- Passes the motion of a motor's worm on to the next gear in a small gearbox.
- It runs on a fixed 2 mm steel pin, the datum; z is measured along the pin from the post below.
- Worm: acetal, one start, 6 mm pitch diameter, module 0.5, 20°. Its axis passes 8 mm from the pin at z = 1.1. Ratio 20:1.
- Next gear: acetal, 33 teeth, module 0.5, shifted in by 0.3 module, 10.5 mm from the pin, at z = 2.5 to 4.9. Under overload it ducks by 0.4 mm. Ratio 33:9.
- Another gear turns on the same pin from z = 5.3 upward.
- Peak torque 10 mN m, up to 415 rpm, greased.
- 100,000 a year, five in each robot arm.

Two ratios on one pin make a compound gear: 20 teeth for the worm and 9 for the next wheel, both of module 0.5.

Nylon is chosen because both mates are acetal, and unlike plastics wear each other less. The gear is moulded in one piece, with all teeth in one half of the mould, so the two rows stay true to each other.

The large row is only 1.7 mm thick. The next gear overlaps it in plan and ducks to z = 2.1, so the row ends at z = 1.8 and keeps 0.3 mm clear. Its teeth can be straight at this width, which lets the part leave the mould without turning.

Nine teeth would be undercut, so they are shifted out by 0.3 module, to match the mate's shift. The small row runs on to z = 5.2, which leaves 0.1 mm of play at each end. The bore is 2.12 mm, a loose running fit for greased nylon.

The model, in CadQuery:

```python
"""Worm wheel. The top of the post, z = 0 in the brief, lies at z = -15.8 here."""

import math
import cadquery as cq

GEAR_BORE = 2.12
FINE = 0.5
SHIFT = 0.3  # pinions are shifted out and their wheels in
WORM_WHEEL_TEETH = 20
FIRST_STAGE = (9, 33)
WORM_WHEEL_Z = -15.7
THIRD_Z = -10.5
WORM_WHEEL_FACE = 1.7


def sin(degrees):
    return math.sin(math.radians(degrees))


def cos(degrees):
    return math.cos(math.radians(degrees))


def tan(degrees):
    return math.tan(math.radians(degrees))


def polar(radius, angle):
    return (radius * cos(angle), radius * sin(angle))


def bore(d, z0, z1, lead):
    """A seat, d across at its mouth z0, with a lead-in there."""
    return (
        cq.Workplane("XZ")
        .polyline([(0, z0), (d / 2 + lead, z0), (d / 2, z0 + math.copysign(lead, z1 - z0)), (d / 2, z1), (0, z1)])
        .close()
        .revolve(360, (0, 0, 0), (0, 1, 0))
    )


def tooth_half_angle(module, teeth, shift, radius, backlash=0.08):
    """Half a tooth's angle at a radius; each gear is thinned by backlash x module."""
    base = module * teeth / 2 * cos(20)
    involute = lambda a: math.tan(a) - a
    pitch = (math.pi / 2 + 2 * shift * tan(20) - backlash) / teeth
    return math.degrees(pitch + involute(math.radians(20)) - involute(math.acos(min(base / radius, 1))))


def gear(module, teeth, shift, z0, z1, backlash=0.08):
    """A gear from z0 to z1 with fully rounded roots and a tooth on +x."""
    pitch = module * teeth / 2
    root, tip = pitch + (shift - 1.25) * module, pitch + (shift + (1 if teeth > 9 else 0.9)) * module
    start = max(root + 0.6 * module, pitch * cos(20))
    middle = (start + tip) / 2
    foot, waist, crest = (tooth_half_angle(module, teeth, shift, r, backlash) for r in (start, middle, tip))
    step = 360 / teeth
    outline = cq.Workplane("XY", origin=(0, 0, z0)).moveTo(*polar(start, -foot))
    for k in range(teeth):
        mid = k * step
        outline = (
            outline.threePointArc(polar(middle, mid - waist), polar(tip, mid - crest))
            .lineTo(*polar(tip, mid + crest))
            .threePointArc(polar(middle, mid + waist), polar(start, mid + foot))
            .threePointArc(polar(root, mid + step / 2), polar(start, mid + step - foot))
        )
    return outline.close().extrude(z1 - z0)


wheel = (
    gear(FINE, WORM_WHEEL_TEETH, 0, WORM_WHEEL_Z, WORM_WHEEL_Z + WORM_WHEEL_FACE, 0.1)
    .union(gear(FINE, FIRST_STAGE[0], SHIFT, WORM_WHEEL_Z + WORM_WHEEL_FACE, THIRD_Z - 0.1))
    .cut(bore(GEAR_BORE, WORM_WHEEL_Z, THIRD_Z, lead=0.3))
)

result = wheel
```
